In a small servo's gear train, a brass wheel 1.1 mm thick with a 3.5 mm bore brings in 0.052 N m, and this pinion passes it on while both spin at up to 2,500 rpm on a fixed, hardened 2 mm pin. It drives a hardened steel wheel of 39 teeth, module 0.3, 20 degrees, shifted inward by 0.5 modules, at 7.65 mm centres. Counting up from the brass wheel's lower face, those teeth lie at 1.25 to 2.55 mm, and the next gear on the pin starts at 2.75 mm. The train is greased, and 50,000 pinions are needed a year.

The centres leave 12 teeth for the pinion. Shifted out by 0.5 modules they escape undercut, with tips at 4.48 mm and roots at 3.15 mm.

Each tooth meets the driven wheel 3.25 times per turn of that wheel, under 52/1.8 = 29 N at most. I use 16MnCr5, case-hardened to match its partner.

The brass wheel has to go on without a shoulder in the hob's way, so the teeth are cut right through the 2.7 mm length. Over the lower 1.1 mm they are ground down to 3.53 mm. These stubs press into the 3.5 mm bore as a straight knurl, and the full teeth above form the shoulder the wheel seats on.

The bore is 2.04 mm. It is too small to grind after hardening, so it is sized soft. The 0.04 mm of play takes up its movement in the quench and under the pressed wheel. The wall to the tooth roots is 0.55 mm.

The part in CadQuery (millimetres):

```python
"""First pinion."""

import math
import cadquery as cq

LEAD_IN = 0.3
PRESS = 0.03
MODULE, TEETH, SHIFT = 0.3, 12, 0.5
PRESSURE_ANGLE = 20
GEAR_CHAMFER = 0.1
TOPPING = 0.01  # off the pinions' tips
CENTRE_PIN_D = 2
RUNNING = 0.04  # play of the gears' bores; too small to grind, they are sized soft, and this takes up their move in the quench and their closing under the pressed wheel
WHEEL_1_T = 1.1
PINION_1_L = 2.7
SMALL_SPIGOT = 3.5


def tip_d(module, teeth, shift):
    return module * (teeth + 2 + 2 * shift)


def tooth_gaps(module, teeth, shift, length):
    """The gaps of an involute pinion, with a tooth on +x."""
    pressure = math.radians(PRESSURE_ANGLE)
    base_r, root_r = module * teeth / 2 * math.cos(pressure), module * (teeth / 2 - 1.25 + shift)
    tip_r = tip_d(module, teeth, shift) / 2
    half_tooth = (math.pi / 2 + 2 * shift * math.tan(pressure)) / teeth + math.tan(pressure) - pressure

    def flank(r, side):
        roll = math.acos(min(base_r / r, 1))
        turn = math.pi / teeth - half_tooth + math.tan(roll) - roll
        return r * math.cos(turn), side * r * math.sin(turn)

    radii = [base_r + (tip_r - base_r) * k * k / 16 for k in range(5)]
    gap = (
        cq.Workplane("XY")
        .moveTo(*flank(root_r, 1))
        .lineTo(*flank(base_r, 1))
        .spline([flank(r, 1) for r in radii[1:]], includeCurrent=True)
        .lineTo(tip_r + module, 0)
        .lineTo(*flank(tip_r, -1))
        .spline([flank(r, -1) for r in radii[-2::-1]], includeCurrent=True)
        .lineTo(*flank(root_r, -1))
        .threePointArc((root_r, 0), flank(root_r, 1))
        .close()
        .extrude(length)
        .val()
    )
    return (
        cq.Workplane("XY")
        .polarArray(0, 180 / teeth, 360, teeth)
        .eachpoint(lambda loc: gap.moved(loc))
    )


def bore_profile(bore, length, lead):
    """From the top down, with a lead-in at each end."""
    return [(bore / 2 + lead, length), (bore / 2, length - lead), (bore / 2, lead), (bore / 2 + lead, 0)]


def pinion_profile(tip_r, length, spigot, spigot_l, pin_d):
    """Spigot at z = 0, teeth above it."""
    c, r, seat = GEAR_CHAMFER, tip_r, (spigot + PRESS) / 2
    return [(seat - c, 0), (seat, c), (seat, spigot_l), (r, spigot_l), (r, length - c), (r - c, length), *bore_profile(pin_d + RUNNING, length, LEAD_IN)]


pinion_r = tip_d(MODULE, TEETH, SHIFT) / 2 - TOPPING
profile = pinion_profile(pinion_r, PINION_1_L, SMALL_SPIGOT, WHEEL_1_T, CENTRE_PIN_D)

result = (
    cq.Workplane("XZ")
    .polyline(profile)
    .close()
    .revolve(360, (0, 0, 0), (0, 1, 0))
    .cut(tooth_gaps(MODULE, TEETH, SHIFT, PINION_1_L))
)
```
